Hold a sealed battery down inside a helicopter's frame, so that it can still be slid out through a side hatch. 150 holders a year.

The battery stands on the frame's flat floor. It is 113 long, 105 wide and 70 high, and weighs 2.1 kg. It slides in lengthwise; its terminals are on the end that faces the hatch, and a rubber pad on the hatch's cover pushes it home. The floor has two M5 threads level with the middle of the battery's length, 67.5 to either side of its centre line. There is 82 mm of height above the floor, up to the tips of the screws that come through the deck.

A hard landing can throw the battery about at 3 g, which is 62 N in any direction. The space is dry but warm, and the engine shakes it.

The floor already carries the weight, so the holder is a hood without a bottom: two sides, a back and a top, open toward the hatch. The battery slides in along the floor and the hatch's pad closes the fourth side.

Walls are 2 mm, with 0.4 mm of play at the sides and top so that a swollen or dusty battery still comes out. It stands 72.4 high, well under the limit. Two openings in the top leave a rim and a 24 mm band across the middle to hold the battery down.

A foot 4 thick and 28 wide sticks out on each side for the M5 screws. They line up with the battery's middle, so an upward jolt pulls evenly on both.

Powder-printed PA12 suits 150 a year, since a mould for a deep box like this would cost more than the parts. The nylon is also tough and doesn't conduct.

CAD program (build123d, mm):

```python
"""Battery holder. Open toward the hatch, whose pad holds the battery in."""

from build123d import *

FRAME_Z = 336
HATCHES = [(75, FRAME_Z - 10), (-172, 348)]
BATTERY_AT = (HATCHES[0][0], -20)
BATTERY = (113, 105, 70)
TOP = Plane.XY
ADD = Mode.ADD
CUT = Mode.SUBTRACT


def both_sides(half):
    return [*half, *((u, -v, *r) for u, v, *r in half[::-1])]


def outline(points, r=0):
    """A polygon with its corners rounded by r, or by a point's third number."""
    face = Face(Wire.make_polygon([p[:2] for p in points]))
    for u, v, radius in [(*p, r)[:3] for p in points]:
        if radius:
            face = face.fillet_2d(radius, [face.vertices().sort_by_distance((u, v, 0))[0]])
    return face


def rect(u0, u1, v0, v1, r=0):
    return outline([(u0, v0), (u1, v0), (u1, v1), (u0, v1)], r)


def slab(sketch, start, end, on=TOP, mode=ADD):
    """Extrudes a sketch between two levels of a plane."""
    return extrude(on.offset(start) * sketch, amount=end - start, dir=on.z_dir, mode=mode)


def bosses(centres, d, start, end, on=TOP, mode=ADD):
    add([Solid.make_cylinder(d / 2, end - start, Plane(on.from_local_coords((u, v, start)), on.x_dir, on.z_dir)) for u, v in centres], mode=mode)


def holes(centres, d, start, end, on=TOP):
    bosses(centres, d, start, end, on, CUT)


BATTERY_BOLTS = [(BATTERY_AT[0] + s * (BATTERY[1] / 2 + 15), BATTERY_AT[1]) for s in (1, -1)]

u, v, high = BATTERY[0] / 2, BATTERY[1] / 2 + 0.4, BATTERY[2] + 0.4
with BuildPart() as holder:
    slab(outline(both_sides([(u, v + 2), (-u - 2, v + 2, 2)])), 0, high + 2)
    slab(rect(-14, 14, -v - 23, v + 23, 6), 0, 4)
    slab(rect(-u, u + 2, -v, v), 0, high, mode=CUT)
    for x in (8 - u, 12):
        slab(rect(x, x + u - 20, 10 - v, v - 10, 5), high, high + 2, mode=CUT)
    holes([(0, x - BATTERY_AT[0]) for x, _ in BATTERY_BOLTS], 5.8, 0, 4)

result = holder.part
```
